Four radial grips turn the handwheel that raises the table of a hardness tester, and 4,000 are needed a year. Each one stands on a flat seat 13.2 mm across, sunk 1.5 mm into the wheel's rim at 52 mm from the wheel's axis, with an M8 thread 14 mm deep below it. An oily hand pushes sideways with up to 50 N at the outer end, many times an hour, and as the wheel turns nothing may reach further than 125 mm from its axis, where the frame begins.

A grip used all day by oily hands should be smooth and should not rust, so it is turned from bright free-cutting bar, polished and chromed. The shank keeps the bar's 13 mm, which just enters the 13.2 mm seat and needs no cut along its length.

It is 60 mm long. That gives room for the fingers and ends 112 mm from the axis, 13 mm short of the frame. The outer end is rounded to 3 mm.

The M8 stud is 12 mm long, so the shank lands on the seat before the thread bottoms. The weakest place is the 6.1 mm relief behind the thread. Even without help from the seat, 50 N × 62 mm over 22.6 mm³ is 137 MPa, well within cold-drawn steel.

The model, in OpenSCAD:

```openscad
// Spoke. The origin is on the seat, 52 mm from the wheel's axis, and z points outward.

$fn = 96;

PITCH = 1.25;  // M8, ISO 261, coarse
BREAK = 0.5;
EDGE_R = 3;
SPOKE_D = 13;
SPOKE_REACH = 112;
SPOKE_SEAT_R = 52;
SPOKE_M = 8;
SPOKE_THREAD = 12;

length = SPOKE_REACH - SPOKE_SEAT_R;
relief = 1.5 * PITCH;
relief_break = min(BREAK, relief / 5);

// Half section of (radius, z), from the tip of the thread to the rounded end.
rotate_extrude()
    polygon([
        // threaded end
        [0, -SPOKE_THREAD],
        [SPOKE_M / 2 - BREAK, -SPOKE_THREAD],
        [SPOKE_M / 2, -SPOKE_THREAD + BREAK],
        [SPOKE_M / 2, -relief - relief_break],
        [SPOKE_M / 2 - relief_break, -relief],

        // relief at the shoulder
        [(SPOKE_M - relief) / 2, -relief],
        [(SPOKE_M - relief) / 2, 0],

        // body
        [SPOKE_D / 2, 0],
        for (a = [0 : 360 / $fn : 90])
            [SPOKE_D / 2 - EDGE_R + EDGE_R * cos(a), length - EDGE_R + EDGE_R * sin(a)],
        [0, length]
    ]);
```
